When a bottle-top dispenser draws liquid, up to 25 ml in about 3 s, air must follow into the bottle. This plug lets it in, and covers the hole in the housing.

Distances are from the pump's vertical axis, along the plug. The housing is a cylinder of 27 mm radius with an 8.3 mm hole. Behind it, the valve block's face is at 18.5 mm, and an M8 × 1 thread runs in from there to 11 mm. The air duct down to the bottle crosses the bore with its near edge at 10.8 mm, and must stay open. Nothing limits the plug outside the housing.

Users take it out for cleaning without a special tool. It meets vapour of ethanol, dilute acids and bleach, and steam at 121 °C. We make 20,000 dispensers a year, with one plug each.

Air has to pass through the plug, and the plug has to reach a thread 8.5 mm behind the housing's surface. PP stands the vapours and the steam. It is injection moulded between two halves that part along the axis, so the outside thread needs no unscrewing, and a core from each end forms the air passage.

The shank is 15.5 mm long. Its tip ends 11.5 mm from the pump's axis, with 7 mm inside the block's thread and 0.7 mm short of the air duct.

The shank's bore is about 4 mm and ends in a 1.5 mm hole through the head. At 25 ml in 3 s the air moves at 8,300/1.77 = 4,700 mm/s, or 4.7 m/s. That takes only about ½ × 1.2 × 4.7² = 13 Pa.

The 16 mm head covers the 8.3 mm hole. It is dished, and a slot 1.8 mm wide and 12 mm long cuts into the rim on both sides, so a coin can turn it.

CAD program (build123d, mm):

```python
"""Vent plug. z = 0 is at the housing's surface, 27 mm from the pump's axis; the head points outward, to +z."""

from build123d import *

WALL = 2
BLOCK_R = 18.5
VENT_D = 8
VENT_THREAD = 7.5
SHELL_R = 27
PLUG_D, PLUG_H = 16, 4.5
PLUG_L = SHELL_R - BLOCK_R + VENT_THREAD - 0.5
UP = (Align.CENTER, Align.CENTER, Align.MIN)


def outline(points, on=Plane.XY):
    """A face through (x, y) or (x, y, corner radius) points."""
    clockwise = sum((b[0] - a[0]) * (b[1] + a[1]) for a, b in zip(points, (*points[1:], points[0]))) > 0
    with BuildSketch(on) as sketch:
        Polygon(*[p[:2] for p in points[::-1 if clockwise else 1]], align=None)
        for x, y, *radius in points:
            if radius:
                fillet(sketch.vertices().sort_by_distance((x, y, 0))[0], *radius)
    return sketch.sketch


def spin(*points, on=Plane.XZ, mode=Mode.ADD):
    """Revolves an outline of (radius, height) points."""
    return revolve(outline(points, on), Axis(on.origin, on.y_dir), mode=mode)


r = VENT_D / 2
with BuildPart() as part:
    spin((r - 1.8, -PLUG_L), (r - 0.6, -PLUG_L), (r, 0.6 - PLUG_L), (r, 0), (PLUG_D / 2, 0.25), (PLUG_D / 2 - 0.3, PLUG_H, 2), (PLUG_D / 2 - 3, PLUG_H), (PLUG_D / 2 - 3.5, WALL + 0.5, 0.6),
         (0.75, WALL + 0.5), (0.75, 0.8), (r - 2, 0.5, 0.4))
    with Locations((0, 0, WALL + 0.5)):
        Box(1.8, PLUG_D - 4, PLUG_H, align=UP, mode=Mode.SUBTRACT)  # coin slot

result = part.part
```
